A polished tube, 140 mm outside and 137 mm inside, is the column of a lamp tower. It stands between a deck and a top plate and is clamped by an M10 rod on its axis. Each end needs a piece that centres the tube within 1 mm and fits inside it. Make both ends alike.

From the axis, deck and plate offer M6 threads at (±44, ±33) and are open for cables round (±20, ±20); the deck's opening is one hole of 84 mm. Nine leads of 3 to 5 mm run up the tube in four groups. They pass push-in bushes that need 22 mm holes.

At the lower end the piece also anchors the rod, with a nut above and below, against a pull of up to 2.5 kN. It is dry and hidden from the light. We build 500 towers a year.

A plain disc can centre the tube, anchor the rod and hold the cable bushes at once. It is cut from 10 mm 6061 plate in a single set-up, with every hole drilled from the same side.

The diameter is 136 mm. That leaves 0.5 mm all round in the tube, so the tube drops over it by hand and still stands within the 1 mm. A 1.5 mm chamfer leads it on.

At the lower end the rod pulls at the middle while four screws hold at (±44, ±33). The weakest section runs diagonally through two cable holes. It bends with 625 N × (54 + 8) mm = 39 N m. On 81 × 10 mm this is 29 MPa, about a tenth of the alloy's yield.

The rod's hole is 11 mm and the screw holes are 6.6 mm. Four 22 mm holes at (±20, ±20) leave 12 mm of metal to the rod's hole, so its nuts have a full seat.

The model, in build123d:

```python
"""Column flange. Centres the reflector, and passes the cables."""

from build123d import *

ON = (Align.CENTER, Align.CENTER, Align.MIN)
SIDES = (-1, 1)


def four(x, y, about=(0, 0)):
    return [(about[0] + i * x, about[1] + k * y) for i in SIDES for k in SIDES]


CLEAR = {3: 3.4, 4: 4.5, 5: 5.5, 6: 6.6, 8: 9, 10: 11}  # ISO 273 clearance holes
FLANGE_D, FLANGE_T, FLANGE_FIX, FLANGE_WAYS, FLANGE_WAY_D = 136, 10, four(44, 33), four(20, 20), 22

with BuildPart() as flange:
    Cylinder(FLANGE_D / 2, FLANGE_T, align=ON)
    chamfer(flange.edges().group_by(Axis.Z)[-1], 1.5)
    for points, d in (([(0, 0)], CLEAR[10]), (FLANGE_FIX, CLEAR[6]), (FLANGE_WAYS, FLANGE_WAY_D)):
        with Locations(points):
            Hole(d / 2)

result = flange.part
```
